A gripper hangs from a hollow vertical spindle that turns in one crossed roller bearing. A cap on the spindle's upper end clamps the bearing's inner ring and the gear below it against the spindle's shoulder.

- The inner ring has a 55 mm bore and an 82 mm outside diameter. The fixed outer ring begins just beyond.
- The spindle's end lies 0.5 mm below the ring's top face. It has six M6 threads on a 41 mm circle and a 25 mm bore, through which a cable and an air hose pass and twist.
- The cap turns inside a fixed 86 mm hole.
- It carries 1,300 N downward from gripper and load, and a tilting moment of 165 N m.
- 60 a year.

Everything under the bearing hangs on this cap, so its screws come first. The most loaded of the six sees 1,300 / 6 + 4 × 165 / (6 × 0.041) = 2.9 kN, well within an M6.

The cap is a 12 mm disc of S235, laser cut and drilled in a jig. Its 76 mm diameter covers most of the inner ring's face but stays 3 mm inside the ring's edge, so it cannot rub on the fixed outer ring. The 0.5 mm gap over the spindle's end makes it press on the ring and not on the spindle.

Because of that gap the screws bend the cap as soon as they are tight. An M6 of class 8.8 at its usual 10 N m pulls with about 10 kN, far more than the 2.9 kN from the load. From the edge of a screw head to the middle of the seat is about 7 mm. With 27 mm of plate to each screw, bending there in an 8 mm cap would be 10,000 × 7.25 / 285 = 254 MPa, against a yield of 235 MPa.

So 8 mm is too thin: such a cap starts to yield while its screws are tightened. The cap is therefore 12 mm thick, which brings the bending down to 10,000 × 7.25 / 641 = 113 MPa. Its screws are M6 × 25, and reach 12.5 mm into the spindle's 15 mm of thread.

The 26 mm bore sits back from the spindle's 25 mm, so it adds no step that narrows the way for cable and hose.

The model, in CadQuery:

```python
"""Spindle cap."""

import cadquery as cq

SPINDLE_BORE = 25
CLEAR = {5: 5.5, 6: 6.6, 8: 9, 10: 11, 12: 13.5, 16: 17.5, 20: 22}

SPINDLE_CAP_T = 12  # its screws bend it over the gap above the spindle's end; they are M6 x 25


def make_spindle_cap():
    return (
        cq.Workplane("XY")
        .circle(76 / 2)
        .circle((SPINDLE_BORE + 1) / 2)
        .extrude(SPINDLE_CAP_T)
        .polarArray(41 / 2, 0, 360, 6)
        .circle(CLEAR[6] / 2)
        .cutThruAll()
    )


result = make_spindle_cap()
```
